Top cover for a toy robot's controller, 20,000 a year. Datum: middle of the controller's underside; y points to the rear.

- Board: 49.4 × 64.9 mm, top at z 6.6. Its front corner at the USB socket is cut away, from x 7.7 outward and forward of y −28.45. Holes at (±20.6, −0.7) and (±11.2, 28.4), where 2.2 × 8 tapping screws come up from seats at z 3.2.
- Base: 49.6 × 65.1 mm, with the same corner cut away, inside the skirt up to z 5. It carries the board and the screws' seats, and its tongue closes the wall under the USB socket.
- Buttons at (±9.3, −15): 10.8 mm caps to z 18.3, on 12.4 mm flanges with tops at z 14.45. The cover keeps them in.
- Slide switch at (0, −27): body to z 11.3, 2 mm knob to z 15.3, travel 2 mm.
- USB socket at x 16.2, 7.7 × 3.9 mm on the board, mouth forward at y −29.5.
- Sockets at y 24.2, x ±4.5 and ±19.3: 7.4 × 5.75 mm, to z 13.6.
- Three-pin plugs, 2.54 × 7.62 mm, at (±19.5, 10.7) and (±19.5, −12).

An infrared receiver works through the cover. Children press, squeeze and drop it.

Tinted polycarbonate takes knocks and lets infrared through, so the receiver needs no window. I mould it with 1.5 mm walls, 53 × 68.5 mm outside, with a skirt down to z 2.2.

The roof rises to z 16.3 over the buttons. Its underside at 14.8 leaves 0.35 mm above their flanges, so tolerances do not hold a switch pressed. The 11.2 mm holes let the caps through but not the flanges.

The switch knob stands in a scoop and ends 1 mm below the crown, so a flat blow on the top misses it. The front slope is lower, at z 14.5 beside the knob's front edge: there the knob stands 0.8 mm out, and a knock can hit it. Drop tests must include a landing on that slope. A shallow sunken panel lies behind the buttons.

The front wall steps back 4 mm at the USB socket, so that the mouth lies 0.7 mm behind its face. That window is open at the skirt, because the socket arrives from below with the board. The step runs out to x 25, which leaves a 1.5 mm wall at the corner, thinned by draft to 1.3 mm at its top. A step that ended at x 22.8 would leave a solid post there, 3.7 mm thick, which may sink or hold voids. The wall stands free for 4 mm, so drop tests must include a landing on it too.

Four posts stand on the board and clamp it. The screws reach 4.6 mm into their 1.75 mm pilot holes.

The model, in CadQuery:

```python
"""Cover."""

import math

import cadquery as cq

draft_angle, shut_angle = 0.6, 3.5  # of walls, and of windows where the mould's halves shut on each other
cove = 0.6  # in the corners between walls and floors
pilot_d = 1.75
screw_boss_d = 4.5
cover_w, cover_l, cover_wall, cover_corner = 53, 68.5, 1.5, 1.8
skirt_z, shoulder_z, crown_z = 2.2, 12.8, 16.3
roof_foot, roof_top = (25, -33, 21.5), (16.5, -22.5, 18.5)  # half width, front, rear
window_half, window_front, window_rear, window_depth, window_slope = 11, -7, 16, 3, 2
scoop_front, scoop_rear, scoop_y, scoop_slope = 7, 1.2, -22, 1.6
usb_x, usb_recess, usb_recess_depth = 16.2, (9.5, 25), 4  # the recess leaves a wall at the corner, as a thick post may sink
usb_w = 7.7
usb_h = 3.9
usb_wall_y = usb_recess_depth - cover_l / 2
scoop_end_y, scoop_end_r = -21, 1.6
side_grooves, front_grooves = (0.7, 14.3, 31), (-23.3, 0)
front_recesses, front_recess_depth = [(-20.4, -9.6, 12), (-11.3, -8.3, 9.7)], 0.5  # from x, to x, down to z
dish_at, dish_r, dish_depth = (-13, -26), 10, 0.4  # a round hollow in the front slope
board_z, board_thick = 5, 1.6
board_top = board_z + board_thick
board_screws = [(-20.6, -0.7), (20.6, -0.7), (-11.2, 28.4), (11.2, 28.4)]
usb_window_w, usb_window_top = usb_w + 1.5, board_top + usb_h + 0.2
buttons = [(9.3, -15), (-9.3, -15)]
button_d = 10.8
switch_y = -27
switch_size = (8.6, 4.3, 4.7)
socket_y = 24.2
battery_sockets, motor_sockets = [(19.3, socket_y), (-19.3, socket_y)], [(4.5, socket_y), (-4.5, socket_y)]
ports = [(19.5, 10.7), (-19.5, 10.7), (19.5, -12), (-19.5, -12)]


def slab(x0, x1, y0, y1, z0, z1, r=0, taper=draft_angle):
    """A drafted block, or pocket, with its full size at z0; it is drawn at its wide end."""
    grow = max(0, (z0 - z1) * math.tan(math.radians(taper)))
    start, end = (z1, z0) if taper < 0 else (z0, z1)
    outline = cq.Sketch().rect(x1 - x0 + 2 * grow, y1 - y0 + 2 * grow)
    if r:
        outline = outline.vertices().fillet(r + grow).reset()
    return (
        cq.Workplane("XY", origin=((x0 + x1) / 2, (y0 + y1) / 2, start))
        .placeSketch(outline)
        .extrude(end - start, taper=abs(taper))
    )


def boss(places, d, z0, z1, taper=draft_angle):
    """Drafted round bosses, or cored holes, of diameter d at z0."""
    height = z1 - z0
    cone = cq.Solid.makeCone(d / 2, d / 2 - height * math.tan(math.radians(taper)), height, cq.Vector(0, 0, z0))
    return cq.Workplane("XY").pushPoints(places).eachpoint(lambda loc: cone.moved(loc))


def controller_body(inset, top):
    """The drafted outline, with the recess for the USB plug; outside, a plain wall stands beside it."""
    x, y = cover_w / 2 - inset, cover_l / 2 - inset
    recess = slab(
        usb_recess[0] - inset, cover_w if inset else usb_recess[1], -cover_l, usb_recess_depth - y,
        skirt_z, top, r=1, taper=-draft_angle,
    )
    return slab(-x, x, -y, y, skirt_z, top, r=max(cover_corner - inset, cove + 0.2)).cut(recess)


def sloped(lower, z0, upper, z1):
    """A body with flat slopes between two outlines of four corners."""
    wires = [
        cq.Wire.makePolygon([cq.Vector(x, y, z) for x, y in corners], close=True)
        for corners, z in ((lower, z0), (upper, z1))
    ]
    return cq.Workplane(obj=cq.Solid.makeLoft(wires, True))


def wedge(front_half, front, rear_half, rear):
    return [(-front_half, front), (front_half, front), (rear_half, rear), (-rear_half, rear)]


def cover_form(wall=0):
    """The cover's outside, or with wall the room in it: a hipped roof with a sunken window and the switch's scoop."""
    shoulder, crown, s = shoulder_z - wall, crown_z - wall, 0.4 * wall
    blend = cove if wall == cover_wall else 0
    foot, top = (
        wedge(x - g, front + g, x - g, rear - g)
        for (x, front, rear), g in ((roof_foot, s + 1.5 * blend), (roof_top, s))
    )

    def window(g):
        return wedge(window_half + g, window_front - g, window_half + g, window_rear + g)

    def scoop(g):
        return wedge(scoop_front + g, -cover_l / 2 - 1, scoop_rear + g, scoop_y + g)

    base = controller_body(wall, shoulder)
    if blend:
        base = base.edges(">Z").fillet(blend)
    r = scoop_end_r + 1.5 * s
    scoop_end = cq.Solid.makeCone(r, r + scoop_slope, crown - shoulder, cq.Vector(0, scoop_end_y, shoulder))
    form = (
        sloped(foot, shoulder, top, crown)
        .intersect(controller_body(wall + 1.2 * blend, crown_z))
        .union(base)
        .cut(sloped(window(s - window_slope), crown - window_depth, window(s), crown))
        .cut(sloped(scoop(1.5 * s), shoulder, scoop(1.5 * s + scoop_slope), crown))
        .cut(cq.Workplane(obj=scoop_end))
    )
    if blend:
        form = form.edges(">Z").fillet(blend)
    if not wall:
        floor_z = crown - window_depth
        form = form.edges(
            cq.selectors.BoxSelector(
                (-window_half, window_front, floor_z - 0.05),
                (window_half, window_rear, floor_z + 0.05),
                boundingbox=True,
            )
        ).fillet(cove)
        for x0, x1, z in front_recesses:
            form = form.cut(
                slab(x0, x1, -cover_l / 2 - 1, front_recess_depth - cover_l / 2, z, crown_z, taper=-draft_angle)
            )
        slope = cq.Vector(0, roof_top[1] - roof_foot[1], crown - shoulder)
        spot_on_slope = cq.Vector(dish_at[0], roof_foot[1], shoulder) + slope * ((dish_at[1] - roof_foot[1]) / slope.y)
        dish_centre = spot_on_slope + cq.Vector(0, -slope.z, slope.y).normalized() * (dish_r - dish_depth)
        form = form.cut(cq.Workplane("XY").sphere(dish_r).translate(dish_centre))
        grooves = [(side * cover_w / 2, y) for side in (1, -1) for y in side_grooves]
        grooves += [(x, -cover_l / 2) for x in front_grooves]
        for x, y in grooves:
            form = form.cut(slab(x - 0.45, x + 0.45, y - 0.45, y + 0.45, skirt_z, crown_z, taper=-draft_angle))
    return form


def usb_window():
    """The room through the cover's wall, open at the skirt so that the socket comes in with the board."""
    return slab(
        usb_x - usb_window_w / 2, usb_x + usb_window_w / 2, usb_wall_y - 1.5, usb_wall_y + 2.5,
        skirt_z, usb_window_top, taper=shut_angle,
    )


posts = cover_form(cover_wall / 2).intersect(boss(board_screws, screw_boss_d, board_top, crown_z, -draft_angle))
button_holes = (
    cq.Workplane("XY", origin=(0, 0, board_top))
    .pushPoints(buttons)
    .circle((button_d + 0.4) / 2)
    .extrude(crown_z - board_top)
)

part = (
    cover_form()
    .cut(cover_form(cover_wall))
    .union(posts)
    .cut(boss(board_screws, pilot_d, board_top, shoulder_z - 1))
    .cut(button_holes)
    .cut(slab(-4.7, 4.7, switch_y - 2.6, switch_y + 2.6, board_top, board_top + switch_size[2] + 0.25, r=0.4, taper=0))
    .cut(slab(-2.4, 2.4, switch_y - 1.4, switch_y + 1.4, board_top, crown_z, r=0.4, taper=0))
)
for x, y in ports:
    part = part.cut(slab(x - 1.6, x + 1.6, y - 4.2, y + 4.2, board_top, crown_z, r=0.4, taper=0))
for x0, x1 in [(x, x) for x, _ in battery_sockets] + [(motor_sockets[1][0], motor_sockets[0][0])]:
    part = part.cut(
        slab(x0 - 3.9, x1 + 3.9, socket_y - 3.1, socket_y + 3.1, shoulder_z - cover_wall, crown_z, r=0.3, taper=0)
    )
part = part.cut(usb_window())

result = part
```
